The control box of our cleaning robot is a bought plastic enclosure that sits on an aluminium beam. Its 3 mm floor is too weak to carry the contents or the fixing. Design the plate that lies on this floor inside. The floor measures 195 x 269 mm, with screw bosses in the corners that start 86 and 123 mm from the middle (the datum). M5 screws come up through the beam at (0, -90), (0, -25) and (0, 90), and no water may follow them into the box. There the beam's top and the box's floor have 7.5 mm holes, each with a recess in the floor's upper face, 14 mm wide and 1.2 mm deep, for a 1.5 mm rubber washer. Two boards have holes at 83 x 57 mm, centred at (38, -88) and (38, -17); each lies over one of the screws. A 1.4 kg battery is centred at (20, 74), under a bracket with holes at 90 x 100 mm. The robot gets set down hard: allow 10 g. 300 a year.

At 10 g the battery pulls with 1.4 x 98 = 137 N, and that should go into the beam, not the plastic. A flat plate of 2 mm 5052 does it: the beam's screws pull the plate down and clamp the box's floor between the two.

All fixings are pressed in, so nothing needs a second hand inside the box. Three 7.1 mm holes take blind M5 standoffs that point down through the floor. Being blind, they let no water up the thread, and they leave the top clear for the boards above. The rubber washer round each, squeezed from 1.5 to 1.2 mm under the plate, seals the hole in the floor. Their uneven spacing lets the plate go in only one way round. Eight 4.2 mm holes take the boards' standoffs, and four of 4 mm the studs for the battery's bracket.

The plate is 184 x 262 mm, which leaves 3 mm or more to the walls. Its corners are cut off by 18 mm, which clears the bosses by 6 mm. A cut of 20 mm would be a little too much: it leaves the board hole at (79.5, -116.5) 4.9 mm from the edge, and a pressed-in M3 standoff needs 6 mm, or the edge bulges. With 18 mm it has 6.4 mm. The plate is laser-cut in one go, with no bends.

CAD program (CadQuery, mm):

```python
"""Mounting plate."""

import cadquery as cq

PLATE_R = 3
BOX_POST_Y = (-90, -25, 90)
BOX_POST_D = 7.1
CHASSIS_W, CHASSIS_L, CHASSIS_T, CHASSIS_CORNER = 184, 262, 2, 18
BATTERY_AT = (20, 74)
BRACKET_STUDS = (90, 100)
STANDOFF_D = 4.2
BOARD_EDGE = 4.5
DRIVER, DRIVER_AT = (92, 66), [(38, -88), (38, -17)]


def corners(w, h, x=0, y=0):
    return [(x + i * w / 2, y + j * h / 2) for j in (-1, 1) for i in (-1, 1)]


BOX_POSTS = [(0, y) for y in BOX_POST_Y]
DRIVER_HOLES = corners(DRIVER[0] - 2 * BOARD_EDGE, DRIVER[1] - 2 * BOARD_EDGE)
DRIVER_POSTS = [(x + u, y + v) for x, y in DRIVER_AT for u, v in DRIVER_HOLES]
STUD_HOLES = corners(*BRACKET_STUDS, *BATTERY_AT)


plate = (
    cq.Workplane("XY")
    .rect(CHASSIS_W, CHASSIS_L)
    .extrude(CHASSIS_T)
    .edges("|Z")
    .chamfer(CHASSIS_CORNER)
    .edges("|Z")
    .fillet(PLATE_R)
)

for points, d in [(BOX_POSTS, BOX_POST_D), (DRIVER_POSTS, STANDOFF_D), (STUD_HOLES, 4)]:
    plate = plate.faces(">Z").workplane(origin=(0, 0, 0)).pushPoints(points).hole(d)

result = plate
```
